- The upper part of a robot's mast is a U-shaped channel of 1.5 mm steel, open to the rear. This piece closes it.
- Datum: the channel's lower end and its centre line.
- The channel is 152 mm wide inside and 618 mm long. A cap is welded across the top.
- At the bottom the mast slides over a tube and is held from behind by three M4 screws, 11, 62 and 113 mm up on the centre line.
- A lidar of 0.7 kg stands on the cap. Its plug points to the rear, 644 mm up, and the lead must enter the mast below it. A connector 18 mm thick has to pass.
- The mast must not twist when the robot turns. The rear is in view.
- 300 a year.

An open channel twists easily and a closed box does not, so the back is a full-length plate welded along both edges. It is 1.5 mm DC01, the channel's own thickness, which lets both edges melt evenly and be ground flush.

It measures 152 × 618 mm and lies between the channel's legs, level with their ends. No bend is needed.

Three 4.5 mm holes take the screws into the tube. The lead's window is 66 × 34 mm with 3 mm corners, centred 551 mm up. This is 93 mm below the plug, so the lead can turn down in an easy bend. It also leaves room for the connector and two fingers. There are 43 mm on each side of the window, which keeps the box nearly whole.

The model, in CadQuery:

```python
"""Sleeve back, drawn flat with y up. Heights count from the floor, so the channel's lower end lies at y = 879."""

import cadquery as cq

SKIN = 1.5
WEB = 3
CLEAR = {3: 3.4, 4: 4.5, 5: 5.5, 6: 6.6, 8: 9, 16: 17.5}  # clearance holes, by thread size
MAST_W = 150
SLEEVE_Z = 879
SLEEVE_TOP = 1500
SLEEVE_PLAY = 1
SLEEVE_W = MAST_W + 2 * (SLEEVE_PLAY + SKIN)
SLEEVE_SCREW_Z = (890, 941, 992)
SLEEVE_WINDOW = (0, 1430, 66, 34)


def window(u, v, w, h, r):
    return cq.Workplane("XY").moveTo(u, v).rect(w, h).extrude(SKIN).edges("|Z").fillet(r)


back = (
    cq.Workplane("XY")
    .moveTo(0, (SLEEVE_Z + SLEEVE_TOP - WEB) / 2)
    .rect(SLEEVE_W - 2 * SKIN, SLEEVE_TOP - WEB - SLEEVE_Z)
    .pushPoints([(0, z) for z in SLEEVE_SCREW_Z])
    .circle(CLEAR[4] / 2)
    .extrude(SKIN)
    .cut(window(*SLEEVE_WINDOW, 3))
)

result = back
```
